This is the last gear of a robot arm's shoulder: it is fixed to the arm's root and swings with it. Two a year, running open and greased, indoors.

Datum: the shoulder axis and the root's flat right face. Angles are seen from the right, counted from the arm's direction and upward. The root has M4 threads at (18, 8), (18, -8) and (27, 0), and a bearing flange, 21 mm across and 1 mm high, stands out around the axis. The driving pinion has 40 teeth of module 1, on a 55 mm centre distance, and its teeth lie 0.5 to 8.5 mm off the root's face. A fixed side cheek stands 11.5 mm off that face.

The arm swings from 85° up to 60° down and must meet a hard stop about 3° beyond each end. For that, a fixed 6 mm pin reaches in from the cheek to 3.5 mm off the root's face, at radius 26 mm and 195° with the arm level. Peak torque is 18 N·m, on the teeth or against the stop.

A 55 mm centre distance with a 40-tooth pinion leaves 70 teeth. The peak tooth force is 18 / 0.035 = 514 N. Over the 7.5 mm of shared face that bends the teeth with about 514 / (7.5 × 0.43) = 160 MPa, so the gear is C45 steel, 8 mm thick, turned and then hobbed.

The 21.02 mm bore sits on the bearing's flange, which centres the gear without a separate spigot. Three 4.5 mm holes match the root's threads, and the 3.5 mm left to the cheek takes low screw heads.

The stop is a groove in the outer face, so nothing is added to the arm. It is 6.5 mm wide and runs from 107° to 258° at radius 26. Its 5 mm depth leaves 0.5 mm under the pin and 3 mm of gear. The pin meets the ends at about 88.5° up and 63.5° down, pressing with 18 / 0.026 = 690 N on 4.5 mm of wall. The groove lies opposite the screws and 4.5 mm inside the tooth roots.

The part in CadQuery (millimetres):

```python
"""Arm gear."""

import math
import cadquery as cq

SHOULDER_RISE = 85
SHOULDER_DIP = 60
OVERRUN = 3  # each arm joint meets a hard stop about so far beyond both ends of its range
CLEAR = {2: 2.4, 3: 3.4, 4: 4.5, 5: 5.5, 6: 6.6, 10: 11}  # ISO 273 medium
BEARINGS = {"F6000": (10, 26, 8, 28, 2, 15, 20), "F6800": (10, 19, 5, 21, 1, 13, 6), "F688": (8, 16, 5, 18, 1.1, 10.6, 4), "F686": (6, 13, 5, 15, 1.1, 8.2, 3)}
LEAD_IN = 0.4
BACKLASH = 0.08  # of each gear, in modules
ARM_TEETH = 70
ARM_GEAR_STEPS, ARM_GEAR_SCREWS = [(ARM_TEETH + 2, 8)], [(18, 8), (18, -8), (27, 0)]
ARM_GEAR_BORE = BEARINGS["F6800"][3] + 0.02
STOP_PIN_AT = (26, 195)
STOP_GROOVE = (6.5, 5)


def polar(r, angle):
    return r * math.cos(math.radians(angle)), r * math.sin(math.radians(angle))


def half_tooth(module, teeth, r):
    """Half the angle that a 20 degree involute tooth spans at radius r."""
    involute = lambda a: math.tan(a) - a
    base = module * teeth / 2 * math.cos(math.radians(20))
    return math.degrees((math.pi / 2 - BACKLASH) / teeth + involute(math.radians(20)) - involute(math.acos(min(base / r, 1))))


def toothed(module, teeth, z=0, turn=0):
    """A gear's outline at height z, with a tooth at the angle turn."""
    radii = [module * (teeth / 2 + h) for h in (-1.25, 0, 1.02)]
    outline = cq.Workplane("XY", origin=(0, 0, z))
    for k in range(teeth):
        up, down = [[polar(r, turn + 360 * k / teeth + s * half_tooth(module, teeth, r)) for r in radii] for s in (-1, 1)]
        outline = outline.lineTo(*up[0]) if k else outline.moveTo(*up[0])
        outline = outline.threePointArc(up[1], up[2]).lineTo(*down[2]).threePointArc(down[1], down[0])
    return outline.close()


def stop_groove(workplane):
    """The way of the stop pin over the arm gear."""
    radius, angle = STOP_PIN_AT
    start, end = angle - SHOULDER_RISE - OVERRUN, angle + SHOULDER_DIP + OVERRUN
    middle = (start + end) / 2
    inner, outer = radius - STOP_GROOVE[0] / 2, radius + STOP_GROOVE[0] / 2
    return (
        workplane.moveTo(*polar(outer, start))
        .threePointArc(polar(outer, middle), polar(outer, end))
        .tangentArcPoint(polar(inner, end), relative=False)
        .threePointArc(polar(inner, middle), polar(inner, start))
        .tangentArcPoint(polar(outer, start), relative=False)
        .close()
    )


[(diameter, thickness)] = ARM_GEAR_STEPS

blank = (
    cq.Workplane("XY")
    .circle(diameter / 2)
    .circle(ARM_GEAR_BORE / 2)  # centred by the bearing's flange
    .extrude(thickness)
    .edges("%CIRCLE")
    .chamfer(LEAD_IN)
)

gear = (
    toothed(1, ARM_TEETH)
    .extrude(thickness)
    .intersect(blank)
    .faces(">Z")
    .workplane(origin=(0, 0, 0))
    .pushPoints(ARM_GEAR_SCREWS)
    .hole(CLEAR[4])
)
groove = stop_groove(cq.Workplane("XY", origin=(0, 0, thickness))).extrude(-STOP_GROOVE[1])

result = gear.cut(groove)
```
